Two parallel robot rods are held on their ball joints by a pull of about 200 N between them, and this part supplies it. It hooks onto two 3 mm wires whose centres are 99 mm apart; that distance hardly changes as the robot moves. For service one rod is spread 14 mm further, by hand with a simple tool, so the pull should stay under 350 N then. There is room for 22 mm across, it is hosed down over food, and 600 are needed a year.

The pull must be 200 N at rest and under 350 N after 14 mm more, which allows a rate of about 10 N/mm. A plain spring of that rate would need 20 mm of stretch to reach 200 N. I wind it closed with 115 N of initial tension, so 9.1 mm is enough: it is 96.2 mm long when free and 105.3 mm when fitted, between the centre lines of its hooks.

With 3.2 mm wire, 20 mm outside and 21 coils the rate comes to between 9 and 10 N/mm, and spreading a rod takes some 340 N. The wire is hard-drawn 301 stainless, for the washing.

The ends run in to small open hooks of 11 mm mean diameter. Their lever is 5.5 mm, so 200 N bends the wire to 200 x 5.5/3.2 mm³ = 340 MPa, and so tight a bend raises that by 1.28 on its inside, to 440 MPa. The 340 N of a spread rod makes it 440 x 340/200 = 750 MPa, about half of the wire's strength of some 1500 MPa. Hooks as wide as the coil would see 40% more.

The model, in FreeCAD:

```python
"""Spring. A tension spring as fitted: the coil, and at each end a shank that runs in to a small open hook."""

import math
import FreeCAD as App
import Part
from FreeCAD import Vector

BALL_SPAN = 182
ROLLER_SEAT = 16.5
ROLLER_LENGTH = 7.8
ROLLER_GROOVE = (9, 3.15)
WIRE_D = 3
WIRE_BEND = 6
WIRE_LEG = 18
WIRE_APEX = 45
SPRING_D, SPRING_WIRE, SPRING_COILS = 20, 3.2, 21
SPRING_EYE, SPRING_HOOK, SPRING_END = 11, 180, 14.5     # the small hook's mean diameter and wrap, and its length to the first coil; its mouth takes the 3 mm wire
HOOK_RADIUS = (ROLLER_GROOVE[0] + WIRE_D) / 2
WIRE_SIDE = ROLLER_SEAT + ROLLER_LENGTH / 2


def polar(radius, angle):
    return radius * math.cos(math.radians(angle)), radius * math.sin(math.radians(angle))


def shank(start, start_tangent, end, end_tangent):
    reach = 1.15 * start.distanceToPoint(end) / 3
    curve = Part.BezierCurve()
    curve.setPoles([start, start + start_tangent * reach, end - end_tangent * reach, end])
    return curve.toBSpline()


def hook_points(eye, side):
    return [Vector(x, 0, eye + side * z) for x, z in (polar(hook, a) for a in (0, SPRING_HOOK / 2, SPRING_HOOK))]


WIRE_HALF_ANGLE = math.atan2(WIRE_SIDE, WIRE_APEX - WIRE_LEG)
WIRE_TIP = math.hypot(WIRE_APEX - WIRE_BEND / math.sin(WIRE_HALF_ANGLE) + WIRE_BEND, HOOK_RADIUS)     # from a rod's centre line, where rollers hold the 3 mm wire, to that wire's centre in the hook
SPRING_FITTED = round(BALL_SPAN - 2 * WIRE_TIP + WIRE_D + SPRING_WIRE + 0.1, 1)     # between the hooks' centre lines

r, hook, coil = (SPRING_D - SPRING_WIRE) / 2, SPRING_EYE / 2, SPRING_FITTED - 2 * SPRING_END
turns = Part.makeHelix(coil / SPRING_COILS, coil, r).Edges[0].Curve
turns.translate(Vector(0, 0, SPRING_END))
turns.segment(turns.parameterAtDistance(hook, turns.FirstParameter),
              turns.parameterAtDistance(-hook, turns.LastParameter))
first, last = turns.FirstParameter, turns.LastParameter

low_hook = hook_points(hook, -1)
high_hook = hook_points(SPRING_FITTED - hook, 1)
up = Vector(0, 0, 1)
low_shank = shank(low_hook[0], up, turns.value(first), turns.tangent(first)[0])
high_shank = shank(turns.value(last), turns.tangent(last)[0], high_hook[0], up)
low_shank.join(turns)     # the lower shank and the coil are one curve

path = Part.Wire([
    Part.Arc(low_hook[2], low_hook[1], low_hook[0]).toShape(),
    low_shank.toShape(),
    high_shank.toShape(),
    Part.Arc(*high_hook).toShape(),
])
section = Part.Circle(low_hook[2], Vector(0, 0, -1), SPRING_WIRE / 2)
section.XAxis = Vector(0, -1, 0)
spring = path.makePipeShell([Part.Wire([section.toShape()])], True, False)

for z in (0.01 - r, SPRING_FITTED - 0.01):     # the model ends at the fitted length, so it lacks the outer half of the wire at each hook's crown; the real wire is round there too
    spring = spring.cut(Part.makeBox(SPRING_D, SPRING_D, r, Vector(-SPRING_D / 2, -SPRING_D / 2, z)))

result = spring
Part.show(result)
```
